Inside each wing of a drone a servo works the aileron. It needs a mount that is bonded into the lower skin, with a cover that comes off. 400 a year, one shape for both wings.

- Datum: the hinge line, at chord height; x ahead of it, y along it to starboard in both wings, z up.
- Servo: 30 × 35 × 11, over x 48 to 78, y −24 to 11, centred at z −1. Its three lugs have their upper faces at z 0.5, with screws at (81, −7), (45, −19) and (45, −1).
- Its arm pulls the pushrod with up to 80 N, at y 19 and z −16.
- The skin, 0.5 thick, lies about 10 below the chord and curves along x. Its opening is 52 × 62, centred at x 63.
- The cover is 1.2 thick and flush, with four 2.2 mm tapping screws on 42 × 54.
- The servo's lead comes along the wing.
- The foam above is cut away up to z 6.35.

This is a shallow tray, open downward. It has to follow a curved skin, hold a servo and carry a cover, all in thin walls, so it is printed in PA12, which also holds tapping screws well.

A rim of 61 × 71 lies inside the skin, 1.7 mm thick and curved like it, and gives the glue its area. The roof is at z 6.2 and also 1.7 thick; the servo's case rests against it. The walls are 2.2 and 1.5 mm.

Three posts come down from the roof to the lugs. The rod's 80 N acts 16.5 mm below them, and the posts stand 36 mm apart along its pull, so the front screw sees about 37 N of tension. The rod also runs 28 mm beside the screws' middle, so the same screw takes about 61 N sideways. That stresses its post, 4 mm long, to about 12 MPa, and PA12 bears over 40. Pilot holes are 1.8 mm.

Four corner posts take the cover's screws, and the opening is recessed by 1.2 mm so that the cover lies flush. A 7 mm hole through both side walls lets the lead in from either end, which is what makes one frame fit both wings.

The model, in FreeCAD:

```python
"""Wing servo frame. x runs aft from the hinge line, so all that lies ahead of it has a negative x here; y runs to starboard, z up."""

import math

import FreeCAD as App
import Part
from FreeCAD import Vector

SKIN = 0.5
GLUE = 0.2
HALF_SPAN = 1500
LEADING = [(0, -222), (138, -187), (300, -149), (510, -106), (700, -76), (900, -42), (1100, -2), (1200, 24), (1300, 56), (1400, 100),
           (1450, 138), (1480, 178), (1494, 214), (1500, 252)]  # y, x
HINGE_X, HINGE_SWEEP, HINGE_GAP = 143, 4.7, 1.3
WING_HIGH = {1: 0.085, -1: 0.04}  # of the chord, above and below it
TIP_FROM = 1400
FLAP_C = 52
FLAP_T = 12
AILERON_BAY = 950
SERVO_Z = -1
SERVO_CASE = (30, 35, 11)
SERVO_LUGS = [(-81, -7), (-45, -19), (-45, -1)]
SERVO_BAY, SERVO_BAY_X, SERVO_RIM, COVER_T, COVER_SCREWS = (52, 62), -63, 9, 1.2, (42, 54)
SERVO_FLOOR = SERVO_Z + SERVO_CASE[2] / 2
SERVO_LUG_T = 1.5
FRAME_TOP = 6.2
SERVO_LEAD_X = SERVO_BAY_X - 6
TAIL_HINGE = 124
TAIL_HIGH = 9.5


def sin(a):
    return math.sin(math.radians(a))


def cos(a):
    return math.cos(math.radians(a))


def tan(a):
    return math.tan(math.radians(a))


def table(rows, x):
    """The row at x, on curves that pass through the given rows and never overshoot them."""
    steps = [b[0] - a[0] for a, b in zip(rows, rows[1:])]
    rates = [[(v - u) / h for u, v in zip(a[1:], b[1:])] for a, b, h in zip(rows, rows[1:], steps)]
    inner = [[3 * (g + h) / ((2 * h + g) / p + (h + 2 * g) / q) if p * q > 0 else 0 for p, q in zip(a, b)]
             for a, b, g, h in zip(rates, rates[1:], steps, steps[1:])]
    slopes = [rates[0], *inner, rates[-1]]
    k = min(max(sum(r[0] <= x for r in rows) - 1, 0), len(steps) - 1)
    h = steps[k]
    t = min(max((x - rows[k][0]) / h, 0), 1)
    past = x - rows[k][0] - t * h
    return [(1 + 2 * t) * (1 - t) ** 2 * a + t * (1 - t) ** 2 * h * p + t * t * (3 - 2 * t) * b + t * t * (t - 1) * h * q + past * (p if past < 0 else q)
            for a, b, p, q in zip(rows[k][1:], rows[k + 1][1:], slopes[k], slopes[k + 1])]


def block(width, depth, height, x, y, z):
    """A box centred on x and y, standing on z."""
    return Part.makeBox(width, depth, height, Vector(x - width / 2, y - depth / 2, z))


def naca(u):
    """Thickness along a four-digit section, 1 at its thickest."""
    return 2.969 * math.sqrt(u) - 1.26 * u - 3.516 * u ** 2 + 2.843 * u ** 3 - 1.015 * u ** 4


def foil(lead, rear, flap, high, edge):
    """One side of a section from the leading edge (0) to the rear web (1), where it is edge high."""
    u = (rear - lead) / (rear - lead + flap)
    return lambda s: Vector(lead + s * (rear - lead), 0, high * naca(u * s) + (edge - high * naca(u)) * s * s)


def hinge_x(y):
    return HINGE_X + y * tan(HINGE_SWEEP)


def tip_round(y):
    """1 along the wing, falling to 0 round its tip."""
    return math.sqrt(1 - (max(y - TIP_FROM, 0) / (HALF_SPAN - TIP_FROM + 2)) ** 3)


def wing_foil(y, side):
    lead, rear, flap = table(LEADING, y)[0], hinge_x(y) - HINGE_GAP, FLAP_C * tip_round(y)
    return foil(lead, rear, flap, WING_HIGH[side] * (rear - lead + flap), FLAP_T / 2 * tip_round(y))


def tail_foil():
    return foil(0, TAIL_HINGE - HINGE_GAP, FLAP_C, TAIL_HIGH, FLAP_T / 2)


def foil_height(line, x):
    return line((x - line(0).x) / (line(1).x - line(0).x)).z


def corners(width, height):
    return [(sx * width / 2, sy * height / 2) for sx in (-1, 1) for sy in (-1, 1)]


def bay_skin(kind, x):
    """How far under the chord the skin's outside lies, x from the hinge."""
    if kind == "tail":
        return foil_height(tail_foil(), TAIL_HINGE + x)
    y = AILERON_BAY - x * sin(HINGE_SWEEP)
    return foil_height(wing_foil(y, -1), hinge_x(AILERON_BAY) + x * cos(HINGE_SWEEP))


def under_skin(kind, depth):
    """All that lies outside the skin, and depth into it."""
    points = [Vector(x, -50, depth - bay_skin(kind, x)) for x in (SERVO_BAY_X - 32, SERVO_BAY_X, SERVO_BAY_X + 32)]
    arc = Part.Arc(*points).toShape()
    sides = Part.makePolygon([points[2], Vector(points[2].x, -50, -40), Vector(points[0].x, -50, -40), points[0]])
    return Part.Face(Part.Wire([arc] + sides.Edges)).extrude(Vector(0, 100, 0))


kind = "wing"

part = block(SERVO_BAY[0] + SERVO_RIM, SERVO_BAY[1] + SERVO_RIM, 20, SERVO_BAY_X, 0, FRAME_TOP - 20)
part = part.makeFillet(6, [e for e in part.Edges if e.BoundBox.ZLength > 19])
part = part.common(under_skin(kind, 2 * COVER_T))
part = part.fuse(block(SERVO_BAY[0] + 0.4, SERVO_BAY[1] + 5, 20, SERVO_BAY_X, 0, FRAME_TOP - 20)).removeSplitter()
part = part.cut(under_skin(kind, SKIN + GLUE))
part = part.cut(under_skin(kind, COVER_T).common(block(*SERVO_BAY, 60, SERVO_BAY_X, 0, -45)))

# The room for the servo leaves a post at each cover screw
room = block(SERVO_BAY[0] - 4, COVER_SCREWS[1] - 6, 20, SERVO_BAY_X, 0, SERVO_FLOOR - 20)
room = room.fuse(block(COVER_SCREWS[0] - 6, SERVO_BAY[1] + 2, 20, SERVO_BAY_X, 0, SERVO_FLOOR - 20)).removeSplitter()
part = part.cut(room)

lugs = [block(5.4, 6, FRAME_TOP - SERVO_Z - SERVO_LUG_T, x, y, SERVO_Z + SERVO_LUG_T) for x, y in SERVO_LUGS]
part = part.multiFuse(lugs).removeSplitter()

for x, y in SERVO_LUGS + [(SERVO_BAY_X + x, y) for x, y in corners(*COVER_SCREWS)]:
    part = part.cut(Part.makeCylinder(0.9, 40, Vector(x, y, -20)))
part = part.cut(Part.makeCylinder(7 / 2, 120, Vector(SERVO_LEAD_X, -60, SERVO_Z), Vector(0, 1, 0)))

result = part.removeSplitter()
Part.show(result)
```
